After each submerged arc pass, the operator knocks and scrapes hardened slag off a hot seam with a hand tool, which belongs to the machine. It hangs on the cabinet from a peg 10 mm in diameter, with a head of 15.5 mm and 12 mm of room between the head and the cabinet's face, and it should come off with one hand in a glove. Each machine gets one, so twelve are needed a year.

A flat tool from 5 mm plate can be laser-cut in one go, handle and all. The steel is C45, because the edge has to be hardened to last against slag.

It measures 405 mm from the eye's centre to the edge, which keeps the glove well away from the hot seam. The body is 36 mm wide, to fill a hand. Over the last 45 mm it narrows to 12 mm, so the blow lands on a short edge that also fits into a fillet. The edge is ground from one side only, at 30°, so the flat side can slide along the plate.

The eye is 17 mm wide and passes over the peg's head with 1.5 mm to spare. It then drops on the thinner shank, and the head keeps it there. A ring of 9.5 mm remains round it.

The part in CadQuery (millimetres):

```python
"""Slag chisel. Hangs on a peg at the cabinet; origin in its eye."""

import math
import cadquery as cq


def polar(radius, angle, centre=(0, 0)):
    return (centre[0] + radius * math.cos(math.radians(angle)), centre[1] + radius * math.sin(math.radians(angle)))


CHISEL_L = 405
CHISEL_BEVEL = 30
CHISEL_EYE = 17

bevel = (
    cq.Workplane("YZ")
    .polyline([(-CHISEL_L, 0), polar(12, CHISEL_BEVEL, (-CHISEL_L, 0)), (-CHISEL_L, 6)])
    .close()
    .extrude(20, both=True)
)

chisel = (
    cq.Workplane("XY")
    .moveTo(-18, 0)
    .lineTo(-18, 45 - CHISEL_L)
    .lineTo(-6, -CHISEL_L)
    .lineTo(6, -CHISEL_L)
    .lineTo(18, 45 - CHISEL_L)
    .lineTo(18, 0)
    .threePointArc((0, 18), (-18, 0))
    .close()
    .extrude(5)
    .cut(bevel)
    .faces(">Z")
    .workplane(origin=(0, 0, 0))
    .hole(CHISEL_EYE)
)

result = chisel
```
